Cover the belt drive on the left side of a robot's upper arm. It keeps coolant out and fingers off, carries no load, and is painted like the arm. We need 1,200 a year.

Datum: shoulder axis and the arm's centre plane; x forward, z up, y outward. The casting's rim lies at y 103. Its outline is two circles joined by tangents: radius 65 at (0, 335) and 52.5 at (−14, 177). A foam gasket, 1 mm thick when squeezed, lies on the rim. M4 threads are at (3, 394), (58.5, 335), (−58.5, 342), (48.5, 267), (−59.5, 274), (37.5, 202), (−60, 209) and (−17, 130.5).

Pulleys turn at (0, 335) and (−14, 179.4); their end screws reach y 109.7. Technicians will take the cover off to set the belt.

A closed shell with eight screw wells and a painted face, 1,200 times a year, pays for an injection mould. PC-ABS takes paint and a knock from a workpiece.

The foot follows the casting's outline at y 104. Above a 2 mm skirt the side leans in as a broad chamfer to a gently crowned top at y 118, with a 4 mm blend between. With a 2.6 mm wall the ceiling is at 115.4, so the pulley screws have 5.7 mm of air.

Plastic creeps under a tight screw. Each hole is therefore 6.4 mm, for a metal sleeve that stands on the casting and takes the clamp, and 2.4 mm of plastic is held under the sleeve's flange. The heads sit in wells inside 12.4 mm bosses. At (48.5, 267) and (−59.5, 274) the wells are widened to 21 mm notches.

The model, in build123d:

```python
"""Left link cover."""

import math
from collections import namedtuple
from functools import cache
from build123d import *

LINK_LONG = 335
LIMITERS = {3: (5, 2), 4: (6.4, 2.4)}
CAP_HEAD = {2: 3.8, 3: 5.5, 4: 7, 5: 8.5, 6: 10, 10: 16}
GASKET = 1
TINE_OUT = 103
TINE_TOP_R = 65
TINE_END = (-14, 177, 52.5)
LINK_COVER_SCREWS = [(3, 394), (58.5, 335), (-58.5, 342), (48.5, 267), (-59.5, 274), (37.5, 202), (-60, 209), (-17, 130.5)]
LINK_COVER_NOTCHES = LINK_COVER_SCREWS[3:5]
AXES = {"x": lambda u, v, w: Vector(w, u, v), "y": lambda u, v, w: Vector(u, w, v), "z": lambda u, v, w: Vector(u, v, w)}


def polar(r, degrees, centre=(0, 0)):
    return centre[0] + r * math.cos(math.radians(degrees)), centre[1] + r * math.sin(math.radians(degrees))


def grown(circles, by):
    return [(u, v, r + by) for u, v, r in circles]


def bearings_on(circles):
    """For each circle of an outline: the bearing at which its arc starts, and the arc's sweep."""
    normal = [math.degrees(math.atan2(b[1] - a[1], b[0] - a[0]) - math.acos((a[2] - b[2]) / math.dist(a[:2], b[:2])))
              for a, b in zip(circles, circles[1:] + circles[:1])]
    return [(c, start, (end - start) % 360 if c[2] > 0 else -((start - end) % 360)) for c, start, end in zip(circles, normal[-1:] + normal, normal)]


def arcs(circles):
    """Start, middle and end of the arc that an outline takes from each of its circles, anticlockwise."""
    turns = min(bearings_on(circles), bearings_on(circles[::-1]), key=lambda t: round(sum(abs(sweep) for _, _, sweep in t)))
    return [[polar(r, start + sweep * f, (u, v)) for f in (0, 0.5, 1)] for (u, v, r), start, sweep in turns]


def outline(circles, axis, at):
    if len(circles) == 1:
        u, v, r = circles[0]
        return Wire.make_circle(r, Plane(AXES[axis](u, v, at), AXES[axis](-1, 0, 0), AXES[axis](0, 0, 1)))
    turns = [[AXES[axis](*p, at) for p in arc] for arc in arcs(circles)]
    return Wire([e for a, b in zip(turns, turns[1:] + turns[:1]) for e in (Edge.make_three_point_arc(*a), Edge.make_line(a[2], b[0]))])


def lofted(levels, axis="y", ruled=False):
    """A body through outlines: (place along the axis, circles)."""
    return Solid.make_loft([outline(circles, axis, at) for at, circles in levels], ruled)


def spun(profile, axis="z", centre=(0, 0)):
    """A section of (radius, place) points turned about an axis; a pair of points in a list is an arc through the first to the second."""
    at = lambda p: AXES[axis](centre[0] - p[0], centre[1], p[1])
    ends = [p[1] if isinstance(p, list) else p for p in profile]
    edges = [Edge.make_three_point_arc(at(a), at(b[0]), at(b[1])) if isinstance(b, list) else Edge.make_line(at(a), at(b))
             for a, b in zip(ends, profile[1:] + profile[:1])]
    return Solid.revolve(Face(Wire(edges)), 360, Axis(AXES[axis](*centre, 0), AXES[axis](0, 0, 1)))


def rod(d, axis, start, end, centre=(0, 0), end_d=None):
    return spun([(0, start), (d / 2, start), ((end_d or d) / 2, end), (0, end)], axis, centre)


ELBOW_AXIS = (0, LINK_LONG)


def tine_outline(more=0.0, drop=0.0):
    x, z, r = TINE_END
    return [(*ELBOW_AXIS, TINE_TOP_R + more), (x, z - drop, r + more)]


COVER_WALL, COVER_BLEND = 2.6, 4
Cover = namedtuple("Cover", "skin room wells")


def well(axis, point, size, face, seat, top):
    """The hole for a screw's sleeve from the cover's face, and the well for its head from seat on."""
    r, wide = LIMITERS[size][0] / 2, CAP_HEAD[size] / 2 + 0.7
    return spun([(0, face), (r, face), (r, seat), (wide, seat), (wide + abs(top - seat) * 0.03, top), (0, top)], axis, point)


def boss(axis, point, size, face, top):
    d = CAP_HEAD[size] + 5.4
    return rod(d, axis, face, top, point, end_d=d + abs(top - face) * 0.07)


def lid(rim, y, skirt, high, inset, crown, size, screws, seat):
    """A cover on the face y: a short skirt, a chamfer, and a top that is crowned by crown(wall) and blends into it."""
    slope = inset / (high - skirt)
    shape = lambda wall, low: lofted([(y - low, grown(rim, -wall + 0.05 * low)), (y + skirt - wall * 0.2 * skirt, grown(rim, -wall - 0.1)),
                                      (y + high + 4 - wall * 0.4, grown(rim, -wall - inset - 4 * slope))], "y", True) & crown(wall)
    room = shape(COVER_WALL, 1).cut(*[boss("y", p, size, y - 2, y + 30) for p in screws])
    skin = shape(0, 0)
    return Cover(fillet(skin.faces().sort_by(Axis.Y)[-1].edges(), COVER_BLEND), room, [well("y", p, size, y - 2, seat, y + 30) for p in screws])


LINK_COVER_FACE, LINK_COVER_SEAT, LINK_COVER_TOP = TINE_OUT + GASKET, TINE_OUT + GASKET + LIMITERS[4][1], 118


@cache
def link_cover():
    crown = lambda wall: rod(2 * (420 - wall), "z", 100, 430, (-6, LINK_COVER_TOP - 420))
    cover = lid(tine_outline(), LINK_COVER_FACE, 2, 11.5, 13.5, crown, 4, LINK_COVER_SCREWS, LINK_COVER_SEAT)
    wide = [(u + math.copysign(4, u), v + 2) for u, v in LINK_COVER_NOTCHES]
    return Cover(cover.skin, cover.room.cut(*[rod(26, "y", LINK_COVER_FACE - 2, 130, p, 28) for p in wide]),
                 cover.wells + [rod(21, "y", LINK_COVER_SEAT, 130, p, 23) for p in wide])


cover = link_cover()

with BuildPart() as piece:
    add(cover.skin)
    add(cover.room, mode=Mode.SUBTRACT)
    add(cover.wells, mode=Mode.SUBTRACT)

result = piece.part
```
